Design the male tip of a 30 A solar contact, 500,000 a year. Its mates expect a 4.0 mm round pin and press on it with eleven small springs, about 1.4 N each. It may arrive 0.7 mm off centre at a 5.4 mm funnel.

From the tip: a housing collar with a 4.2 mm hole lies from 11.5 to 12.6 mm, then opens to 5.65 mm at 13.8 mm. The pin must stop against that collar when drawn forward. At 14 mm begins the tube that carries the current on. It is 5.5 mm outside and 4.58 mm inside, but its first 0.5 mm is closed in to 4.2 mm after assembly. The joint is permanent. The tube has room inside for 10 mm. Keep at least 4.0 mm² of metal wherever the current flows. Expect 115 °C.

A round piece of one axis, needed by the half million, suits cold heading from copper wire. Copper keeps the resistance low, and 5 microns of tin protect the contact surface.

The 4.0 mm shank runs 12.5 mm. The rounding at the tip, 1.5 mm in radius, leaves a 1 mm flat, so the funnel can catch it up to 2.2 mm off centre. A cone then grows to 5.5 mm over 1.2 mm and stops in the opening behind the collar's hole.

Behind the tube's front face, a groove 4.2 mm in diameter and 0.5 mm wide takes the closed-in mouth. The groove is rolled after heading, as the dies can't form an undercut. The 4.5 mm spigot behind it gives 3 mm of lap for soft solder, with a gap of 0.04 mm to the tube's bore.

A 3 mm hollow, 9 mm deep from the rear, saves copper. The thinnest ring left is 0.785 x (4² - 3²) = 5.5 mm², above the 4.0 asked.

The model, in CadQuery:

```python
"""Pin."""

import cadquery as cq

EDGE = 0.3
PIN_D = 4
HOLE_D = 4.2
BARREL_D = 5.5
PIN_SHANK, CONE_L, DOME_R = 12.5, 1.2, 1.5
BARREL_AT = 14  # the dies can't step or dome a rolled tube, so the pin is headed, and its barrel closed round it and soft-soldered
SPIGOT_D, SPIGOT_L, HOLLOW_D, HOLLOW_L = 4.5, 3.5, 3, 9  # the pin's rear end
ENTRY_L = 0.5

groove, end = BARREL_AT + ENTRY_L, BARREL_AT + SPIGOT_L

pin = (
    cq.Workplane("XY")
    .polyline([
        (0, 0),
        (0, PIN_D / 2),
        (PIN_SHANK, PIN_D / 2),
        (PIN_SHANK + CONE_L, BARREL_D / 2),
        (BARREL_AT, BARREL_D / 2),
        (BARREL_AT, HOLE_D / 2),
        (groove, HOLE_D / 2),
        (groove, SPIGOT_D / 2),
        (end, SPIGOT_D / 2),
        (end, 0),
    ])
    .close()
    .revolve(360, (0, 0, 0), (1, 0, 0))
    .faces("<X").edges().fillet(DOME_R)
)

hollow = (
    cq.Workplane("YZ", origin=(end - HOLLOW_L, 0, 0))
    .circle(HOLLOW_D / 2)
    .extrude(HOLLOW_L)
    .faces("<X").edges().fillet(EDGE)
)

result = pin.cut(hollow)
```
